- Spread the pull of a tie rod's nut over the top of an underwater vehicle's foam float.
- Rod: M16, through a 20 mm hole in the foam. The nut is 24 mm across flats. It is a lock nut, and both are stainless steel.
- Foam: begins to crush at about 5 MPa.
- Load: the float pulls up with 11 kN in all. Take six rods as sharing it, about 1.9 kN each.
- Room: the outermost rod stands 51 mm from the foam's edge.
- Sea water, among aluminium frame parts. The frame carries zinc anodes, and the rod's lower end is bolted to it.
- Sixteen a year.

Without a washer the nut would bear on a ring between 20 and 24 mm: 138 mm², or 14 MPa, and it would sink into the foam.

A disc 100 mm across is the largest round size that stays on the foam at the outermost rod. It bears on 7,540 mm², so 1.9 kN gives 0.25 MPa, a twentieth of the crushing stress. That leaves something for tightening the nut, but the disc sets the limit.

The disc must not dish, or only its middle would carry. At 6 mm thick, the overhang of about 38 mm bends with less than 100 MPa, where aluminium 6061-T6 yields at about 276. So it stands a pull of about 5 kN. The usual torque on a stainless M16 pulls about 60 kN, which would dish the disc and, at 8 MPa, crush the foam. Run the nut down only until the disc lies snug on the foam; a lock nut stays there. The disc touches the stainless nut and rod, so in sea water it is the aluminium that corrodes. The frame's zinc anodes are joined to it through the rod and slow this. Look under the nut whenever the anodes are checked, and replace a pitted disc.

The hole is 17.5 mm, the usual clearance for M16. Outline and hole are laser-cut in one go, and tumbling takes off the edge that would cut the float's skin.

The model, in build123d:

```python
"""Float washer."""

from collections import namedtuple
from build123d import *

Thread = namedtuple("Thread", "pitch drill clear head bore key flats high nut", defaults=[0] * 7)
M = {
    3: Thread(0.5, 2.5, 3.4, 5.5, 6.5, 2.5, 5.5, 2, 2.4),
    5: Thread(0.8, 4.2, 5.5, 8.5, 10, 4, 8, 3.5, 4.7),
    6: Thread(1, 5, 6.6, 10, 11, 5, 10, 4, 5.2),
    8: Thread(1.25, 6.8, 9, 13, 15, 6, 13, 5.3, 6.8),
    10: Thread(1.5, 8.5, 11, 16, 18, 8, 16, 6.4, 8.4),
    12: Thread(1.75, 10.2, 13.5, 18, 20, 10, 18, 7.5, 10.8),
    16: Thread(2, 14, 17.5, 24, 26, 14, 24, 10, 14.8),
    20: Thread(2.5, 17.5, 22, 30, 33, 17, 30, 12.5, 18),
}
WALL = 6


def turn(*profile, place=Location(), mode=Mode.ADD):
    """Revolves a profile of (diameter, z) or (diameter, z, chamfer) about z."""
    spots, points = [Vector(p[0] / 2, 0, p[1]) for p in profile], []
    for k, (spot, given) in enumerate(zip(spots, profile)):
        beside = spots[k - 1], spots[(k + 1) % len(spots)]
        points += [spot + (other - spot).normalized() * given[2] for other in beside] if len(given) > 2 else [spot]
    revolve(Face(Wire.make_polygon(points)).moved(place), Axis.Z.located(place), mode=mode)


inside = M[16].clear
outside = 100
length = WALL

with BuildPart() as sleeve:
    turn((inside, 0), (outside, 0), (outside, length), (inside, length))

result = sleeve.part
```
